- Forms the hollow under a hand opening in a water tank's lid, and keeps the tank closed there. Fingers reach in and lift by the lid's own edge.
- Datum: underside of the lid's roof, on the tank's centre lines; y to the rear.
- Lid: ABS. Opening: x ±51, y 0 to 35. A collar round it, 1.6 mm thick, hangs 3 mm down.
- Lid ribs begin at x ±59.2 and beams at y ±46.7; below, the tank is free for 40 mm.
- One tank needs an open vent. The other takes a relief valve with a 4.9 mm neck, glued into a 5 mm hole in a 2 mm wall, and a 12 mm umbrella on the tank's side.
- Load: 7 kPa of vacuum in the tank, and knocks from fingers.
- Splashing clean or dirty water.
- 120,000 a year, two in each product.

Fingers need something to hook behind, and a plain pocket under the opening has no such edge. The cup therefore reaches 20 mm forward of the opening, beneath the roof. It is 19.5 mm deep, which leaves 16.5 mm under the collar for the fingertips.

Moulding this undercut into the lid would take a moving core. As a separate cup it is an open box, which a plain two-part mould makes in ABS, the lid's own plastic, so that it can be welded on. The other three sides fit round the collar with 0.15 mm of play, which places the cup sideways and stops it going forward. Nothing there stops it going rearward, so the welding fixture must hold it forward against the collar.

Walls are 2 mm. Over the floor of 105 x 57 mm, 7 kPa gives a bending stress of about 3 MPa, which is low for ABS. The 5 mm hole lies in the floor, under the overhang. It serves as the vent in one tank and as the valve's seat in the other, so one mould makes both cups.

The model, in FreeCAD:

```python
"""Grip cup. Welded under the lid's window. It reaches under the roof, so that the fingers hook in"""

import math

import FreeCAD as App
import Part
from FreeCAD import Vector

WALL = 2
DOCK_WALL = 2.5
GRIP_L = 102
GRIP_Y = (0, 35)
GRIP_DEPTH = 22
LID_VENT, LID_VENT_D = (0, -11), 5


def rect(x0, x1, y0, y1, r, z):
    a, b, c, d = x0 + r, x1 - r, y0 + r, y1 - r
    up = Vector(0, 0, 1)
    return Part.Wire([
        Part.makeLine(Vector(a, y0, z), Vector(b, y0, z)),
        Part.makeCircle(r, Vector(b, c, z), up, 270, 360),
        Part.makeLine(Vector(x1, c, z), Vector(x1, d, z)),
        Part.makeCircle(r, Vector(b, d, z), up, 0, 90),
        Part.makeLine(Vector(b, y1, z), Vector(a, y1, z)),
        Part.makeCircle(r, Vector(a, d, z), up, 90, 180),
        Part.makeLine(Vector(x0, d, z), Vector(x0, c, z)),
        Part.makeCircle(r, Vector(a, c, z), up, 180, 270),
    ])


def grown(room, amount):
    x0, x1, y0, y1, r = room
    return x0 - amount, x1 + amount, y0 - amount, y1 + amount, r + amount


def prism(room, start, end, draft):
    """Solid along z, true to the sketch at start and narrower by the draft toward end."""
    inset = abs(end - start) * math.tan(math.radians(draft))
    return Part.makeLoft([rect(*room, start), rect(*grown(room, -inset), end)], True, True)


def edges_at(shape, z):
    """The edges whose middle lies at a height."""
    return [e for e in shape.Edges if abs(e.CenterOfMass.z - z) < 1e-3]


room, depth = (-GRIP_L / 2 - 1.75, GRIP_L / 2 + 1.75, GRIP_Y[0] - 20, GRIP_Y[1] + 1.75, 3), GRIP_DEPTH - DOCK_WALL

cup = prism(grown(room, WALL), 0, -depth - WALL, 1)
cup = cup.makeFillet(1.5 * WALL, edges_at(cup, -depth - WALL))
cup = cup.cut(prism(room, 0, -depth, 1))
cup = cup.makeFillet(WALL / 2, edges_at(cup, -depth))
# vents the clean tank, and takes the dirty tank's relief valve
cup = cup.cut(Part.makeCylinder(LID_VENT_D / 2, WALL, Vector(*LID_VENT, -depth - WALL)))

result = cup
Part.show(result)
```
